A robot caster's fork turns endlessly about a vertical axis. We need the fixed post on that axis, which carries a free-running gear pair and steadies the fork at the top.

Heights are from the floor of the fork's socket. The socket is 12 mm in bore and 36.5 mm deep; its floor is 5.5 mm thick, with a 5.5 mm hole reached from below. The gear pair runs on two bearings of 12 mm bore, at 38.5 to 43.5 and 65 to 70 mm. A spacer between their inner rings, and a loose bushing 1.85 mm long under and over the pair, hold it in height between the fork and the top bearing's inner ring, with 0.3 mm of end play in all. A bearing of 10 mm bore, pressed in the housing, sits at 72 to 80 mm; its inner ring must be free to shift 0.5 mm either way, but not come off.

Worst loads, all sideways: 900 N at the top bearing, 500 N at 44 mm and 190 N at 57 mm. Everything, fastener included, stays below 85 mm. Quantity: 100 a year.

Bending is worst where the post leaves its socket: 900 × 39.5 + 500 × 7.5 + 190 × 20.5 = 43,200 N mm. On a 12 mm section that is about 255 MPa. Free-cutting stainless yields near 240 MPa, so I use 42CrMo4.

The post is turned, with both diameters cut in one chucking against the tailstock, so the gear bearings and the top bearing share one axis. The body is 11.99 mm and the tip 9.99 mm, which lets the bearings slide on.

The step lies at 71.5 mm and the end at 80.5 mm. That leaves the 8 mm top bearing 0.5 mm free on each side, between the step and a washer held by an M4 screw in the end. The upper bushing reaches past the step, though: with the gear pair resting on the fork, its top is at 36.5 + 1.85 + 31.5 + 1.85 = 71.7 mm. It stops the ring after 0.3 mm, 0.2 mm short of the need. Both bushings must be cut to 1.75 mm before assembly, which brings that top level with the step; the post stays as it is. The pair's end play then grows from the brief's 0.3 mm to 72 − 36.5 − 31.5 − 2 × 1.75 = 0.5 mm. Both figures can't be kept: the ring is the pair's upper stop, so the play is never less than the ring's free shift. The pair moves 0.1 mm further each way, which its gears, 11 mm wide or more, allow; its 15° helical teeth gain 0.2 × tan 15° = 0.05 mm of backlash.

An M5 thread, 12 mm deep, takes a screw through the socket's floor and pulls the post down. Both threads end well away from the loaded section, which stays solid.

The part in CadQuery (millimetres):

```python
"""Idler shaft."""

from math import radians, tan
import cadquery as cq

PITCH = {3: 0.5, 4: 0.7, 5: 0.8, 6: 1.0, 8: 1.25, 12: 1.0, 6.35: 1.27}  # 12 is M12x1, 6.35 the 1/4-20 tripod thread
BEARINGS = {"6919": (95, 130, 18, 105), "6000": (10, 26, 8, 15.1), "6900": (10, 22, 6, 13.8), "6801": (12, 21, 5, 14.9)}  # bore, outside, width, inner ring
LEAD_IN = 0.5
SLIP, FLOAT = 0.01, 0.5  # a shaft's second bearing floats: the ring that stands still against the load has this play across, and this room along
IDLER_FOOT = 125
GEAR_ROOF = 197


def drill_depth(d, depth):
    """How far the tap drill's full diameter goes for a thread of that depth."""
    return depth + 2.5 * PITCH[d]


def tapped(d, depth):
    """A blind tapped hole down from the origin, as a solid to cut."""
    core, floor = (d - PITCH[d]) / 2, -drill_depth(d, depth)
    return (
        cq.Workplane("XZ")
        .polyline([(0, 0), (0, floor - core * tan(radians(31))), (core, floor), (core, -depth), (d / 2, -depth), (d / 2, 0)])
        .close()
        .revolve(360, (0, 0, 0), (0, 1, 0))
    )


IDLER_STEP = GEAR_ROOF - FLOAT - IDLER_FOOT
IDLER_L = IDLER_STEP + BEARINGS["6000"][2] + 2 * FLOAT

body, tip = [(BEARINGS[size][0] - SLIP) / 2 for size in ("6801", "6000")]

shaft = (
    cq.Workplane("XY")
    .circle(body)
    .extrude(IDLER_STEP)
    .faces(">Z")
    .workplane()
    .circle(tip)
    .extrude(IDLER_L - IDLER_STEP)
    .faces("<Z or >Z")
    .edges()
    .chamfer(LEAD_IN)
    .cut(tapped(5, 12).rotate((0, 0, 0), (1, 0, 0), 180))
    .cut(tapped(4, 10).translate((0, 0, IDLER_L)))  # a screw and washer stand over the top bearing
)

result = shaft
```
